- Couples a syringe pump's pusher to its 5/16-24 stainless screw, and lets go sideways for moving by hand.
- Datum: the screw's axis.
- Well in the pusher: 12.06 wide along the screw and 12.06 high, centred on the axis. It runs to 36 mm behind it; corner radius 3.3.
- Eccentric: a 4 mm pin with a throw of 1.8, on an upright axis 28 behind. It reaches down to 3.25 above the screw's axis. It turns 200° and must stop 10° past dead centre at both ends.
- Spring: 5.8 outside, 30.5 free, 6.1 N/mm. It stands against the well's rear wall and must seat the nut with about 37 N.
- Open, the nut must clear the screw by 0.3 mm.
- Thrust: 270 N at work, 600 N at a stall. The flanks push the nut back with 0.4 times that.
- 600 a year.

The nut slides on a stainless screw under load, so it is phosphor bronze. It is tapped while the hole is still whole, and then milled open, because a tap would run out of a half hole.

- **Thread:** 12 mm long, wrapping 151° of the screw. That is about 62 mm² of flank, or 4.4 MPa at 270 N.
- **Body:** 12 by 12 mm, so it slides in the well with 0.06 mm of play and passes the thrust to its wall.
- **Yoke:** a pocket 4.2 wide for the 4 mm pin. Its end wall stops the pin past dead centre both ways. Shut, the pin stands 0.05 mm off the locking wall, so thrust can't open the nut. Open, the nut is 3.4 mm back, its front face 0.4 behind the screw's crests.
- **Spring pocket:** 20 deep, as only 4.5 mm is free behind the nut. It lies 1.7 below centre; on centre it would break into the yoke.
- **Rear corners:** chamfered 2.5 mm to clear the well's round corners.

The model, in CadQuery:

```python
"""Half nut."""

from math import cos, radians, sin
import cadquery as cq

SCREW_D = 7.94
NUT_W = 12
NUT_FACE = 1
NUT_BACK = 31.5
NUT_CHAMFER = 2.5
CAM_Y = 28
PIN_D = 4
THROW = 1.8
PAST_CENTRE = 10
YOKE_W, YOKE_END, YOKE_DEEP, YOKE_R, LOCK_PLAY = 4.2, 4.2, 3, 1.7, 0.05
PIN_X, PIN_Y = -THROW * sin(radians(PAST_CENTRE)), -THROW * cos(radians(PAST_CENTRE))
YOKE_X, YOKE_Y = PIN_X - PIN_D / 2, CAM_Y + PIN_Y - PIN_D / 2 - LOCK_PLAY  # its stop wall and its locking wall
POCKET_D, POCKET_DEEP, POCKET_DROP = 6.2, 20, 1.7  # for the nut spring

nut = (
    cq.Workplane("XY", origin=(0, NUT_FACE, 0))
    .box(NUT_W, NUT_BACK - NUT_FACE, NUT_W, centered=(True, False, True))
    .edges("|Z and >Y")
    .chamfer(NUT_CHAMFER)
)

screw = cq.Workplane("YZ").circle(SCREW_D / 2).extrude(NUT_W / 2, both=True)  # 5/16-24 UNF

yoke = (
    cq.Workplane("XY", origin=(YOKE_X, YOKE_Y, NUT_W / 2 - YOKE_DEEP))
    .box(YOKE_END - YOKE_X, YOKE_W, YOKE_DEEP, centered=False)
    .edges("|Z")
    .fillet(YOKE_R)
)

pocket = (
    cq.Workplane("XZ", origin=(0, NUT_BACK, -POCKET_DROP))
    .circle(POCKET_D / 2)
    .extrude(POCKET_DEEP)
)

result = nut.cut(screw).cut(yoke).cut(pocket)
```
